Inside a robotic finger, a crank at the knuckle must push a pin on the next segment to close the finger. We need the bar between them. Both pins have hardened heads, 2.47 mm across, and their axes are parallel and 47 mm apart. As the finger curls, the bar swings by less than a degree in it, but turns on its pins: by about 47° at the crank and 90° at the next segment.

It runs in a gap 1.7 mm wide, between the crank's face and the finger's side plate. Between 11 and 16 mm from the crank's pin, a screw boss comes within 2.2 mm of the line joining the pins. The finger joint's own pin, 2 mm thick, comes within 1.44 mm of that line when the finger is fully curled, and always stands 2.4 mm from the axis of the next segment's pin. A sleeve on the knuckle's shaft stands 2.5 mm from the axis of the crank's pin. Normal grip pushes with 55 N. If the force control fails, the motor can push with 240 N, and the bar must not buckle. It works in grease, indoors, and twenty are needed each year.

Buckling decides this part, since it works in compression. In a 1.7 mm gap I can use 1.52 mm strip, which leaves 0.18 mm to slide. With a width of 2.5 mm, the bar buckles sideways at π² × 190,000 × 0.73/47² = 620 N, about two and a half times the fault load.

Half the width is 1.25 mm, so the bar passes the screw boss with about 1 mm to spare, and the joint's pin with 0.19 mm. Only the ends widen, to eyes of 2.1 mm radius, which leaves 0.85 mm of metal round each hole, and clears the joint's pin by 0.3 mm and the sleeve by 0.4 mm. Small hollows blend the eyes into the bar.

Hard 301 strip comes rolled to thickness and needs no heat treatment afterwards. A laser cuts the outline, and the two holes are then reamed to 2.5 mm, because a cut edge is too rough for a pivot. That gives 0.03 mm of play on each pin. Even at 240 N the pressure in an eye is only 240/(2.47 × 1.52) = 64 MPa.

The model, in FreeCAD:

```python
"""Long drive link."""

import math
import FreeCAD as App
import Part
from FreeCAD import Vector

LINK_PIN = 2.5
LINK_T = 1.52
LINK_W = 2.5
LINK_EYE = 2.1
LONG = 47

length = LONG
width = LINK_W
thick = LINK_T
eye = LINK_EYE
hole = LINK_PIN

neck = math.sqrt((eye + 1) ** 2 - (width / 2 + 1) ** 2) + 0.05
x = width / 2 + 1

# Direction from the eye's centre to the end of its arc
a = math.atan2(neck, x) - math.acos((eye + 1) / math.hypot(x, neck))

# Right side of the neck: the end of the eye, then the hollow's start, middle and end
low = [
    Vector(eye * math.cos(a), 0, eye * math.sin(a)),
    Vector(x - math.cos(a), 0, neck - math.sin(a)),
    Vector(x - math.cos(a / 2), 0, neck - math.sin(a / 2)),
    Vector(width / 2, 0, neck),
]
high = [Vector(p.x, 0, length - p.z) for p in low]

# Up the right side and round the upper eye; half a turn gives the rest
half = [
    Part.LineSegment(low[0], low[1]).toShape(),
    Part.Arc(low[1], low[2], low[3]).toShape(),
    Part.LineSegment(low[3], high[3]).toShape(),
    Part.Arc(high[3], high[2], high[1]).toShape(),
    Part.LineSegment(high[1], high[0]).toShape(),
    Part.Arc(high[0], Vector(0, 0, length + eye), Vector(-high[0].x, 0, high[0].z)).toShape(),
]
other_half = [e.rotated(Vector(0, 0, length / 2), Vector(0, 1, 0), 180) for e in half]

# A sketch in x and z; it extrudes toward -y.
outline = Part.Wire(half + other_half)
bar = Part.Face(outline).extrude(Vector(0, -thick, 0))
for z in (0, length):
    bar = bar.cut(Part.makeCylinder(hole / 2, thick, Vector(0, 0, z), Vector(0, -1, 0)))

result = bar
Part.show(result)
```
